The face of our therapy controller is wiped with disinfectant many times a day, and nothing may leak through it. Design its outer skin; 20,000 a year.

Coordinates are from the centre of the case, seen from above. The skin lies in a recess of 154.6 x 67.6 mm, 0.5 mm deep and centred at (-2, 7), on an adhesive sheet 0.2 mm thick that is cut away under the keys. Recess and sheet both have corners of 1 mm radius.

Nine switches have 3.5 mm stems whose tops are level with the case face, and work at 1.6 N. They stand at x = -63, -43 and -23 in two rows, y = 23 and -4; at (22.5, 21) and (22.5, -4), a pair for time up and down; and at (42, 10) for power. A lamp shines 5.5 mm below each of the six in rows. Red number displays sit at (-1.5, 20) and (-1.5, -4). Users have poor control of their fingers and must feel where the keys are.

Liquid stays out if the skin has no openings, so keys, lamps and displays all work through one sheet. I use clear polyester film, which lets the lights through and flexes over the switches.

The film is 154 x 67 mm, with 0.3 mm of play along each side. At 0.3 mm thick, on 0.2 mm of adhesive, it lies flush in the 0.5 mm recess and leaves no edge along its sides to catch a cloth.

Its corners are rounded to 1 mm, like those of the recess and the adhesive, which leaves 0.4 mm of play there. Square ones would clear the recess's rounded corners by only 0.01 mm, and overhang the adhesive by 0.4 mm, so a tip could ride up on the case and catch the cloth.

The keys are embossed 0.5 mm high with sloping sides, then the sheet is trimmed. Seven are 15 mm discs, and one 44 x 15 mm pad spans the time pair. The raised edges can be felt, and each key is much larger than its stem.

Embossing also lifts the film's underside to 0.2 mm above the stems. A flat film would press on all nine switches at rest.

The part in FreeCAD (millimetres):

```python
"""Overlay. One unbroken clear film over keys, lamps and displays, so that the panel can be wiped."""

import math

import FreeCAD as App
import Part
from FreeCAD import Vector

PANEL_AT = (-2, 7)
PANEL_L = 154
PANEL_W = 67
PANEL_R = 1  # as the corners of the recess and the adhesive
OVERLAY_T, EMBOSS, EMBOSS_SLOPE, KEY_D = 0.3, 0.5, 40, 15  # a key stands 0.2 clear of its switch
MODE_KEYS = [(x, y) for y in (23, -4) for x in (-63, -43, -23)]  # mirror, active, massage; start, stop, frequency
TIME_KEYS, POWER_KEY, TIME_PAD_L = [(22.5, 21), (22.5, -4)], (42, 10), 44


def key_pads(z, inset):
    """The embossed keys, standing on height z."""
    r1 = KEY_D / 2 - inset
    r2 = r1 - EMBOSS * math.tan(math.radians(EMBOSS_SLOPE))
    pads = [Part.makeCone(r1, r2, EMBOSS, Vector(x, y, z)) for x, y in MODE_KEYS + [POWER_KEY]]

    # the time pad: a tapered bar between two half cones
    x = TIME_KEYS[0][0]
    y = (TIME_KEYS[0][1] + TIME_KEYS[1][1]) / 2
    half = (TIME_PAD_L - KEY_D) / 2
    bar = Part.Face(Part.makePolygon([
        Vector(x - r1, y - half, z),
        Vector(x + r1, y - half, z),
        Vector(x + r2, y - half, z + EMBOSS),
        Vector(x - r2, y - half, z + EMBOSS),
        Vector(x - r1, y - half, z),
    ])).extrude(Vector(0, 2 * half, 0))
    end = Part.makeCone(r1, r2, EMBOSS, Vector(x, y + half, z), Vector(0, 0, 1), 180)
    other_end = end.rotated(Vector(x, y, z), Vector(0, 0, 1), 180)
    pads.append(bar.multiFuse([end, other_end]).removeSplitter())
    return pads


overlay = Part.makeBox(
    PANEL_L, PANEL_W, OVERLAY_T,
    Vector(PANEL_AT[0] - PANEL_L / 2, PANEL_AT[1] - PANEL_W / 2, 0),
)
corners = [e for e in overlay.Edges if abs(e.CenterOfMass.z - OVERLAY_T / 2) < 1e-6]
overlay = overlay.makeFillet(PANEL_R, corners)
overlay = overlay.multiFuse(key_pads(OVERLAY_T, 0)).removeSplitter()
overlay = overlay.cut(key_pads(0, OVERLAY_T / 2))

result = overlay
Part.show(result)
```
